Design the load-carrying body of an 8 kg robotic mower, 5,000 a year, that keeps battery and main board dry in rain. In mm as x/y/z from the ground under the blade's axis, x aft, it takes two drive plates on y ±102.5 (screws at x/z ±84/61, ±116/106, ±32/90; 37 gearbox through at 0/97; axle nuts and studs 12.3 deep at ±84/78.5), a blade motor on z 71 (22 pilot, four M4 on 38, seal 12×19×5), battery 68×132×58 at x 76, boards on z 68 at x −76 (main, 76×160) and −162 (varnished), a cover on ±105/±95/125, the shell on −139/±53/127 and 146/±53/127, bumpers on −184/±12/59.5, −147.5/±92.5/79, 167.5/±20/85.5 and 153.5/±92.5/85.5, and grass probes down to −166.5/±30/40.3 and −156/±73.5/38.3. It also takes a main switch, 19 wide and 12.7 high, through the tail at y 0, z 68, an M12 socket through the dry room's front at y 32, z 100, and a cable grommet 16×12 at y 0 in that room's front and rear rims; a hex key must pass under the floor along x 0 to the blade's height screw, at most at z 50.7. One wheel may press with 200 N, 52 outside a plate's seat; no 12 finger may reach the 240 blade, z 34 to 44, from front or rear.

So many neighbours need one common datum, so this is a single moulding in PP-GF30, which is stiff and unharmed by water. The floor is 3 mm thick at z 52; upright walls are 3 to 3.9 mm at their feet, with 0.6° of draft.

The dry bay's side walls stand at y ±88.5, 14 mm inside the plates. The axle nuts and studs, 12.3 mm deep, therefore stay outside, and only the gearbox pierces the wall, through a collar with an O-ring seat. Ribbed bosses bridge the 14 mm to each plate. A wheel's 200 N × 52 mm = 10.4 N m pulls about 230 N over the 45 mm between lower and upper screws; gussets stiffen the wall inside.

Under the floor, two combs of 17 teeth at 12.5 mm pitch leave gaps of 10.2 mm at their tips. They end at z 30, 4 mm below the lowest blade. Cups and hollow pins hold the probes. The recesses and bosses at the sides need a slide each in the mould, and so do the main switch's hole in the tail and a socket's in the front bulkhead.

CAD program (FreeCAD, mm):

```python
"""Chassis tub."""

import math
import FreeCAD as App
import Part
from FreeCAD import Vector

AXLE_X = 84
SIDE_Y, BAY_Y = 102.5, 88.5  # the tub's outer faces: where the motor plates seat, and at its sealed bay
DRIVE_Z = 97  # the gearboxes' axis
CUT_Z, CUT_TRAVEL = 38, 4  # the blade's underside, and its setting each way
POSTS, POST_Z = [(x, y) for x in (-139, 146) for y in (-53, 53)], 127
BUMPER_TAB = 3
FRONT_SEAM, REAR_SEAM = [(0, 61), (23, 61), (83, 80.5)], [(0, 87)]  # y, z of the line on which the tabs lie
FRONT_TABS, REAR_TABS = [(-184, 12, 61), (-147.5, 92.5, 80.5)], [(167.5, 20, 87), (153.5, 92.5, 87)]  # screws at +-y
FLOOR_Z, FLOOR, RIM_Z, BAY_X = 52, 3, 125, 121
TUB_PLAN = [(-191.5, 27), (-148, SIDE_Y), (155, SIDE_Y), (174, 68)]
TUB_DRAFT, SIDE_WALL, BULKHEAD, LOW_WALL = 0.6, 3.4, 3.9, 3  # walls at the floor
CUP_AT, CUP_D, CUP_Z = (-166.5, 30), 28, 38
PROBE_AT, PROBE_D, PROBE_Z = (-156, 73.5), 9, 36
GUARD_R, COMB_R, GUARD_Z, GUARD_ROOT = 126, 141, CUT_Z - CUT_TRAVEL - 4, 2.8  # the combs reach 4 under the lowest blade
GUARD_PITCH, GUARD_TEETH = 12.5, 17  # from side to side, with gaps that no 12 mm finger passes
KEY_WAY = (8, 1.2)
WING_X, WING_Z, GUSSET = 118.6, 86.5, (32, 45)  # the bulkheads' ends beside the bay, and the gussets inside its side walls
DRAINS, CUP_DRAIN = [(x, y) for x in (-131, 131) for y in (-88, 88)], 3  # of the two open bays and of the probes' cups
DAIS_Z, DAIS_R, SEAL_SIZE, SEAL_GRIP, SEAL_LEDGE = 71, 30, (12, 19, 5), 0.3, 1.5
SEAL_Z = DAIS_Z - 2 - SEAL_SIZE[2]
SCREW_PILOT, SCREW_BOSS = 2.75, 7.2  # for tapping screws of 3.5
LARGE_HOLE, LARGE_PILOT, LARGE_BOSS = 4.7, 3.3, 8.8  # for tapping screws of 4.2
PILOT_DEPTH = 12.5
LID_SCREWS, LID_LUG = [(x, s * (BAY_Y + 6.5)) for x in (-105, 105) for s in (-1, 1)], 12
GROMMET_WIDTH = 16
GROMMET_HEIGHT = 12
SWITCH_Z, SWITCH_BODY = 68, (19, 12.7, 15)  # in the tail's wall, under the bumper
SHELL_SOCKET_AT = (32, 100)
SHELL_SOCKET_D = 12
BATTERY_X = 76
BATTERY_SIZE = (68, 132, 58)
CRADLE_PLAY = 0.6
STRAP_Y = 78
STRAP_Z = 68
BOARD_Z = 68
MAIN_BOARD_X = -76
MAIN_BOARD_SCREWS = [(u, v) for u in (-74, 0, 74) for v in (-32, 32)]
SENSOR_BOARD_SCREWS = [(-158, -53), (-158, 53)]
CUP_FLOOR = 2
PLATE_SCREWS = [(s * x, z) for x, z in ((AXLE_X, 61), (116, 106)) for s in (-1, 1)]
STAND_OFF = SIDE_Y - BAY_Y
GEARBOX_D = 37
O_RING_GROOVE = (1.6, 2.7)
COLLAR_D = 45
COVER_SCREWS = [(-32, 90), (32, 90)]
BLADE_MOTOR_PILOT = 22
BLADE_MOTOR_SCREW_R = 19
FAR = 300
XZ = App.Placement(Vector(0, 0, 0), App.Rotation(Vector(1, 0, 0), 90))
YZ = App.Placement(Vector(0, 0, 0), App.Rotation(Vector(1, 1, 1), 120))


def lean(height, degrees=TUB_DRAFT):
    return height * math.tan(math.radians(degrees))


def level(z):
    """The horizontal plane at a height."""
    return App.Placement(Vector(0, 0, z), App.Rotation())


def outline(points, plane=XZ):
    """A closed face through points (u, v), or (u, v, radius) for a rounded corner."""
    corners = []
    for i, (u, v, *rounding) in enumerate(points):
        corner = Vector(u, v, 0)
        if not rounding:
            corners.append((corner, None, corner))
            continue
        radius = rounding[0]
        before = (Vector(*points[i - 1][:2]) - corner).normalize()
        after = (Vector(*points[(i + 1) % len(points)][:2]) - corner).normalize()
        half = before.getAngle(after) / 2
        run = radius / math.tan(half)
        middle = corner + (before + after).normalize() * (radius / math.sin(half) - radius)
        corners.append((corner + before * run, middle, corner + after * run))
    edges = []
    for i, (start, middle, end) in enumerate(corners):
        edges.append(Part.LineSegment(corners[i - 1][2], start).toShape())
        if middle is not None:
            edges.append(Part.Arc(start, middle, end).toShape())
    return Part.Face(Part.Wire(edges)).transformed(plane.toMatrix())


def spread(face, way):
    """The face extruded by a vector to both sides."""
    return face.translated(way * -1).extrude(way * 2)


def turned(points):
    """The solid of a half section (radius, z) about z."""
    return outline(points).revolve(Vector(0, 0, 0), Vector(0, 0, 1), 360)


def both_sides(half):
    """Rows (y, z) that run out from the middle, continued level to each side."""
    rows = [*half[1:], (FAR, half[-1][1])]
    return [(-y, z) for y, z in rows[::-1]] + rows


def under(line):
    """All that lies under a line (y, z) of the front view."""
    return spread(outline([*both_sides(line), (FAR, -FAR), (-FAR, -FAR)], YZ), Vector(FAR + 1, 0, 0))


def boss(height, outside=SCREW_BOSS, pilot=SCREW_PILOT, depth=PILOT_DEPTH):
    """A screw boss whose seat is at z = 0 and whose root is at -height."""
    depth = min(height, depth)
    wall = [(outside / 2 + lean(height), -height), (outside / 2, 0), (pilot / 2 + 0.3, 0), (pilot / 2, -0.6), (pilot / 2 - lean(depth, 0.55), -depth)]
    return turned(wall + [(0, -depth), (0, -height)] if depth < height else wall)


def pin(diameter, length, draft=TUB_DRAFT):
    """A round core or peg from z = 0 up, which narrows toward its tip."""
    return turned([(0, 0), (diameter / 2, 0), (diameter / 2 - lean(length, draft), length), (0, length)])


def hung(shape, x, y, z):
    """The shape turned upside down, with its origin at a point."""
    return shape.transformed(App.Placement(Vector(x, y, z), App.Rotation(Vector(1, 0, 0), 180)).toMatrix())


def hole(radius, depth, x, y, z):
    """The core of a hole that goes down from a point."""
    return Part.makeCylinder(radius, depth, Vector(x, y, z - depth))


def side(sign):
    """The place on the bay's left (-1) or right (+1) wall whose z points outward and whose y points up."""
    turn = App.Rotation(Vector(0, 0, 1), 90 + 90 * sign) * App.Rotation(Vector(1, 0, 0), 90)
    return App.Placement(Vector(0, sign * BAY_Y, 0), turn).toMatrix()


FLOOR_TOP = FLOOR_Z + FLOOR
FRONT_WALL_TOP, REAR_WALL_TOP = ([(y, z - BUMPER_TAB / 2) for y, z in seam] for seam in (FRONT_SEAM, REAR_SEAM))
TAB_SCREWS = [(x, s * y, z - BUMPER_TAB / 2) for x, y, z in FRONT_TABS + REAR_TABS for s in (-1, 1)]
CUPS, PROBES = ([(x, s * y) for s in (-1, 1)] for x, y in (CUP_AT, PROBE_AT))
BOARD_SCREWS = [(MAIN_BOARD_X - v, u) for u, v in MAIN_BOARD_SCREWS] + SENSOR_BOARD_SCREWS
COLUMN_CORE_D, WELL_D = 4.4, 10.4


def side_wall(z):
    """The side wall's thickness at a height: its outer face is upright, its inner one drafted."""
    return SIDE_WALL - lean(z - FLOOR_TOP)


def tub_plan(z, inset, side_inset):
    """The tub's outline at a height, drawn in by inset at the nose and tail and by side_inset at the sides."""
    (x0, y0), (x1, y1), (x2, y2), (x3, y3) = TUB_PLAN
    slant0, slant1 = (x1 - x0) / (y1 - y0), (x3 - x2) / (y2 - y3)
    in0, in1 = inset * math.hypot(1, slant0), inset * math.hypot(1, slant1)
    half = [(x0 + inset, y0 - (in0 - inset) / slant0), (x1 + in0 - side_inset * slant0, y1 - side_inset), (x2 - in1 + side_inset * slant1, y2 - side_inset), (x3 - inset, y3 - (in1 - inset) / slant1)]
    return outline(half + [(x, -y) for x, y in half[::-1]], level(z)).OuterWire


def rib(x0, y0, x1, y1, z0, z1, root=2.2):
    """A drafted rib between two points of the plan, from its root at z0 to its edge at z1."""
    u, v, rise = math.hypot(x1 - x0, y1 - y0) / 2, root / 2, abs(z1 - z0)
    draft = lean(rise)
    wedge = Part.makeWedge(-u, 0, -v, draft - v, draft - u, u, rise, v, v - draft, u - draft)
    turn = App.Rotation(Vector(0, 0, 1), math.degrees(math.atan2(y1 - y0, x1 - x0))) * App.Rotation(Vector(1, 0, 0), math.copysign(90, z1 - z0))
    return wedge.transformed(App.Placement(Vector((x0 + x1) / 2, (y0 + y1) / 2, z0), turn).toMatrix())


def side_recess():
    """The room beside the bay's wall, over the floor's edge and the bulkheads' ends, for the axles' nuts; z = 0 is the wall's outer face."""
    wires = []
    for z, inset in ((0, lean(STAND_OFF)), (STAND_OFF, 0)):
        x0, x1 = WING_X - inset, BAY_X + 9 - inset
        half = [(x0, FLOOR_TOP - 0.3 + inset), (x0, WING_Z + inset), (x1, WING_Z + inset), (x1, RIM_Z + 5 - inset)]
        wires.append(outline(half + [(-x, y) for x, y in half[::-1]], level(z)).OuterWire)
    return Part.makeLoft(wires, True, True)


def side_bosses():
    """What stands out of the bay's wall: the gearmotor's collar, the motor plate's bosses with their ribs, and the lid's lugs."""
    solids = [pin(COLLAR_D + 2 * lean(STAND_OFF), STAND_OFF).translated(Vector(0, DRIVE_Z, 0))]
    for x, z in PLATE_SCREWS + COVER_SCREWS:
        seat, upper = STAND_OFF - 0.5, z > DRIVE_Z
        solids.append(boss(STAND_OFF, LARGE_BOSS, LARGE_PILOT).translated(Vector(x, z, STAND_OFF)))
        solids.append(rib(x, z - LARGE_BOSS / 2 + 1, x, WING_Z + 8 if upper else FLOOR_TOP - 1, 0, STAND_OFF / 2 if upper else seat, 2.4))
    for x, z in COVER_SCREWS:
        solids.append(rib(x, z + LARGE_BOSS / 2 - 1, x, RIM_Z - 8, 0, STAND_OFF, 2.4))
    for x, y in LID_SCREWS[1::2]:
        plan = [(x - 4.2, 0), (x + 4.2, 0), (x + 3.9, y - BAY_Y + 3.9, 3), (x - 3.9, y - BAY_Y + 3.9, 3)]
        lug = outline(plan).translated(Vector(0, RIM_Z, 0)).extrude(Vector(0, -LID_LUG, 0))
        draft = outline([(RIM_Z - LID_LUG, 0), (RIM_Z - LID_LUG + 0.5, 12), (RIM_Z - LID_LUG - 0.5, 12)], YZ)
        solids.append(lug.cut(spread(draft.translated(Vector(x, 0, 0)), Vector(5, 0, 0))))
    return solids


def side_hole():
    """The one hole in the bay's side wall: the gearmotor's, with the seat of its O-ring."""
    r, (width, depth) = GEARBOX_D / 2, O_RING_GROOVE
    seat = [(r + 0.25, STAND_OFF - depth), (r + width, STAND_OFF - depth), (r + width, STAND_OFF - 0.6), (r + width + 0.35, STAND_OFF)]
    return turned([(0, -SIDE_WALL), (r + 0.1, -SIDE_WALL), *seat, (0, STAND_OFF)]).translated(Vector(0, DRIVE_Z, 0))


def end_holes(reach):
    """The holes of the shell's socket in the front bulkhead and of the main switch in the tail, carried outward by reach."""
    (y, z), (width, height, _) = SHELL_SOCKET_AT, SWITCH_BODY
    return [Part.makeCylinder(SHELL_SOCKET_D / 2 + 0.1, BULKHEAD + reach, Vector(BULKHEAD - BAY_X, y, z), Vector(-1, 0, 0)),
            Part.makeBox(LOW_WALL + reach, width + 0.1, height + 0.2, Vector(TUB_PLAN[-1][0] - LOW_WALL, -(width + 0.1) / 2, SWITCH_Z - (height + 0.2) / 2))]


def tub_hollows():
    """What is open from below: the blade motor's dais, the way of the hex key that sets the blade's height, the four wells of the shell's screws and the cores of the bumpers' columns."""
    seal_r, seal_z = SEAL_SIZE[1] / 2, SEAL_Z - SEAL_LEDGE
    solids = [turned([(0, FLOOR_Z), (DAIS_R + 3, FLOOR_Z), (DAIS_R - 2, DAIS_Z - FLOOR, 1), (seal_r + 3, DAIS_Z - FLOOR), (seal_r + 2.8, seal_z), (0, seal_z)])]
    width, depth = KEY_WAY
    key_way = [(-width / 2, FLOOR_Z), (width / 2, FLOOR_Z), (width / 2 - depth, FLOOR_Z + depth), (depth - width / 2, FLOOR_Z + depth)]
    solids.append(spread(outline(key_way), Vector(0, SIDE_Y, 0)))
    for x, y in POSTS:
        solids.append(pin(WELL_D + 1.2, POST_Z - FLOOR - FLOOR_Z).translated(Vector(x, y, FLOOR_Z)))
    for x, y, z in TAB_SCREWS:
        if z - PILOT_DEPTH > FLOOR_TOP + 2:
            solids.append(pin(COLUMN_CORE_D + 0.4, z - PILOT_DEPTH - 2 - FLOOR_Z).translated(Vector(x, y, FLOOR_Z)))
    return solids


def tub_cups():
    """The room of the grass probes, inside the cups and pins that hang from the floor, and the hole that drains each."""
    solids = []
    for places, diameter, z in ((CUPS, CUP_D, CUP_Z), (PROBES, PROBE_D, PROBE_Z)):
        for x, y in places:
            solids.append(Part.makeCone(diameter / 2 - 2.1, diameter / 2 - 1.8, FLOOR_TOP - z - CUP_FLOOR, Vector(x, y, z + CUP_FLOOR)))
            solids.append(hole(CUP_DRAIN / 2, CUP_FLOOR, x, y, z + CUP_FLOOR))
    return solids


def lug_core(x, y):
    """The drafted pocket between the wall and a lid screw."""
    wires = []
    for z, inset in ((RIM_Z + 2 - LID_LUG, lean(LID_LUG - 2, 1)), (RIM_Z, 0)):
        u, v, r = 2.4 - inset, 1.9 - inset, 0.8 - inset
        wires.append(outline([(x - u, y - v, r), (x + u, y - v, r), (x + u, y + v, r), (x - u, y + v, r)], level(z)).OuterWire)
    return Part.makeLoft(wires, True, True)


height, seal_r = RIM_Z - FLOOR_Z, (SEAL_SIZE[1] - SEAL_GRIP) / 2
length, width, _ = BATTERY_SIZE
part = Part.makeLoft([tub_plan(FLOOR_Z, 0, 0), tub_plan(RIM_Z, -lean(height), 0)], True, True)
part = part.cut(Part.makeLoft([tub_plan(FLOOR_TOP, LOW_WALL, SIDE_WALL), tub_plan(RIM_Z, LOW_WALL - lean(height), side_wall(RIM_Z))], True, True))
for sign, top in ((-1, FRONT_WALL_TOP), (1, REAR_WALL_TOP)):
    foot, head = sign * (BAY_X + lean(RIM_Z - FLOOR_TOP)), sign * BAY_X
    wall = [(foot, FLOOR_TOP), (head, RIM_Z), (head - sign * (BULKHEAD - 2 * lean(RIM_Z - FLOOR_TOP)), RIM_Z), (foot - sign * BULKHEAD, FLOOR_TOP)]
    part = part.fuse(spread(outline(wall), Vector(0, SIDE_Y - 1, 0))).removeSplitter()
    beyond = spread(outline([wall[0], wall[1], (sign * FAR, RIM_Z), (sign * FAR, FLOOR_TOP)]), Vector(0, FAR / 2, 0))
    part = part.cut(beyond.cut(under(top)))
    notch = [(-GROMMET_WIDTH / 2, RIM_Z), (0.4 - GROMMET_WIDTH / 2, RIM_Z - GROMMET_HEIGHT), (GROMMET_WIDTH / 2 - 0.4, RIM_Z - GROMMET_HEIGHT), (GROMMET_WIDTH / 2, RIM_Z)]
    part = part.cut(spread(outline(notch, YZ).translated(Vector(head, 0, 0)), Vector(6, 0, 0)))
    combs = []
    for y in (GUARD_PITCH * (k - GUARD_TEETH // 2) for k in range(GUARD_TEETH)):  # the combs ahead of the blade and behind it
        combs.append(rib(sign * math.sqrt(GUARD_R ** 2 - y ** 2), y, sign * math.sqrt(COMB_R ** 2 - y ** 2), y, FLOOR_Z, GUARD_Z, GUARD_ROOT))
    part = part.fuse(combs).removeSplitter()
for sign in (-1, 1):  # the bay's side walls, and their gussets in line with the ribs outside
    wall = [(BAY_Y - SIDE_WALL, FLOOR_TOP), (BAY_Y - side_wall(RIM_Z), RIM_Z), (BAY_Y + 1, RIM_Z), (BAY_Y + 1, FLOOR_TOP)]
    part = part.fuse(spread(outline([(sign * y, z) for y, z in wall], YZ), Vector(BAY_X - 1, 0, 0))).removeSplitter()
    part = part.cut(side_recess().transformed(side(sign)))
    inner, (run, rise) = BAY_Y - SIDE_WALL + 1, GUSSET
    slope = spread(outline([(sign * (inner - run), FLOOR_TOP), (sign * (inner - run), FLOOR_TOP + 3), (sign * inner, FLOOR_TOP + rise), (sign * inner, FLOOR_TOP)], YZ), Vector(BAY_X, 0, 0))
    gussets = [rib(x, sign * (inner - run + 1), x, sign * (inner + 1), FLOOR_TOP, FLOOR_TOP + rise, 2.6).common(slope) for x, _ in COVER_SCREWS]
    part = part.fuse(gussets).removeSplitter()

# blade motor's dais, with the seats of its pilot and of the shaft seal
solids, hollows = [turned([(0, FLOOR_TOP), (DAIS_R + 5.2, FLOOR_TOP), (DAIS_R, DAIS_Z, 2), (0, DAIS_Z)])], []
for x, y in POSTS:
    post = turned([(0, 0), (WELL_D / 2 + 3, 0), (WELL_D / 2 + 2.2, POST_Z + 2 - FLOOR_TOP), (LARGE_BOSS / 2 + 0.8, POST_Z + 2 - FLOOR_TOP), (LARGE_BOSS / 2 + 0.1, POST_Z - FLOOR_TOP), (0, POST_Z - FLOOR_TOP)])
    solids.append(post.translated(Vector(x, y, FLOOR_TOP)))
for places, diameter, z in ((CUPS, CUP_D, CUP_Z), (PROBES, PROBE_D, PROBE_Z)):
    for x, y in places:
        solids.append(turned([(0, z), (diameter / 2 - 0.1, z, 1), (diameter / 2 + 0.15, FLOOR_Z), (0, FLOOR_Z)]).translated(Vector(x, y, 0)))
for x, y, z in TAB_SCREWS:
    solids.append(boss(z - FLOOR_TOP, LARGE_BOSS, LARGE_PILOT).translated(Vector(x, y, z)))
    if abs(y) > BAY_Y:  # a web ties each corner's column to the side wall
        solids.append(rib(x, y + math.copysign(LARGE_BOSS / 2 - 1, y), x, math.copysign(SIDE_Y - 2, y), FLOOR_TOP, z - 2, 2.6))
    if z - PILOT_DEPTH < FLOOR_TOP:  # the front bumper's two middle bosses go on under the floor
        solids.append(hung(pin(LARGE_BOSS - 1, FLOOR_Z - z + PILOT_DEPTH + 2), x, y, FLOOR_Z))
        hollows.append(hung(pin(LARGE_PILOT - 2 * lean(z - FLOOR_TOP, 0.55), FLOOR_TOP - z + PILOT_DEPTH, 0.55), x, y, FLOOR_TOP))
for x, y, z in [(x, y, BOARD_Z) for x, y in BOARD_SCREWS] + [(BATTERY_X, s * STRAP_Y, STRAP_Z) for s in (-1, 1)]:
    solids.append(boss(BOARD_Z - FLOOR_TOP).translated(Vector(x, y, z)))
for s in (-1, 1):  # the battery's cradle, and ribs across the floor
    x, y = BATTERY_X + s * (length / 2 + 1.1 + CRADLE_PLAY), s * (width / 2 + 1.1 + CRADLE_PLAY)
    solids.append(rib(x, -width / 2 + 8, x, width / 2 - 8, FLOOR_TOP, FLOOR_TOP + 10))
    solids.append(rib(BATTERY_X - length / 2 + 6, y, BATTERY_X + length / 2 - 6, y, FLOOR_TOP, FLOOR_TOP + 10))
    solids.append(rib(0, s * (DAIS_R + 3), 0, s * (BAY_Y - 2), FLOOR_TOP, FLOOR_TOP + 7))
for sign in (-1, 1):
    solids += [solid.transformed(side(sign)) for solid in side_bosses()]
    hollows.append(side_hole().transformed(side(sign)))
part = part.fuse(solids).removeSplitter()

hollows += tub_hollows() + tub_cups()
hollows.append(turned([(0, DAIS_Z), (BLADE_MOTOR_PILOT / 2 + 0.1, DAIS_Z), (BLADE_MOTOR_PILOT / 2 + 0.1, DAIS_Z - 2), (seal_r + 0.4, DAIS_Z - 2), (seal_r, DAIS_Z - 2.7), (seal_r, SEAL_Z),
                       (seal_r - SEAL_LEDGE, SEAL_Z), (seal_r - SEAL_LEDGE, FLOOR_Z), (0, FLOOR_Z)]))
for angle in (45, 135, 225, 315):
    a = math.radians(angle)
    hollows.append(hole(2.25, FLOOR + 1, BLADE_MOTOR_SCREW_R * math.cos(a), BLADE_MOTOR_SCREW_R * math.sin(a), DAIS_Z))
for x, y in POSTS:
    hollows.append(hole(LARGE_HOLE / 2, FLOOR + 1, x, y, POST_Z))
for x, y in LID_SCREWS:
    hollows.append(hung(pin(SCREW_PILOT, LID_LUG - 2, 0.55), x, y, RIM_Z))
    hollows.append(lug_core(x, math.copysign(BAY_Y + 1.6, y)))  # cores out each lug between the wall and its screw
hollows += end_holes(1)
for x, y in DRAINS:
    hollows.append(hole(2.5, FLOOR, x, y, FLOOR_TOP))
part = part.cut(hollows).removeSplitter()

result = part
Part.show(result)
```
